A transformer's laminated core rests on three steel feet and may be earthed at one point only, so something must carry it on each foot without letting steel touch steel. From the middle of a foot's top face, which is 160 mm wide along the core and 760 mm long across it, the core's underside has to lie 10 mm up, so that the lower yoke's top is level with the clamps beside it; that underside is flat for 70 mm to either side and then steps up by 15 mm, and the foot's holes for locating pins, which rise above it, begin 149 mm out. About 13.5 t of core is shared by the three feet, in oil at up to 100 °C after drying under vacuum, and 180 pieces a year are wanted.

A second metal contact between core and frame would close a loop with the earthing strap, and stray flux would drive a current round it. The pad is therefore laminated pressboard, which insulates, bears load and stands hot oil and vacuum drying.

It is a plain block sawn from 10 mm board, the exact height that the core needs over the foot. There are no holes: the core's weight holds it, and it can be glued to the foot beforehand.

At 160 mm it is as wide as the foot. The core's flat underside bears on 160 × 140 mm, so a third of the weight gives 44 000 / 22 400 = 2 MPa.

Its length of 286 mm runs 73 mm past that flat on either side. A pad glued slightly off centre still carries the full width. Centred, it ends 6 mm short of the pins' holes, so it may lie no more than 6 mm off toward them.

The model, in FreeCAD:

```python
"""Foot pad."""

import FreeCAD as App
import Part
from FreeCAD import Vector

PACKETS = [(480, 70), (450, 108), (410, 143), (360, 173), (300, 200), (220, 224)]  # sheet width, half depth of the stack
FOOT = (160, 760, 30)
FOOT_PAD_T = 10


def flat(w, h, t):
    """A flat piece on z = 0."""
    return Part.makeBox(w, h, t, Vector(-w / 2, -h / 2, 0))


result = flat(FOOT[0], 2 * PACKETS[2][1], FOOT_PAD_T)
Part.show(result)
```
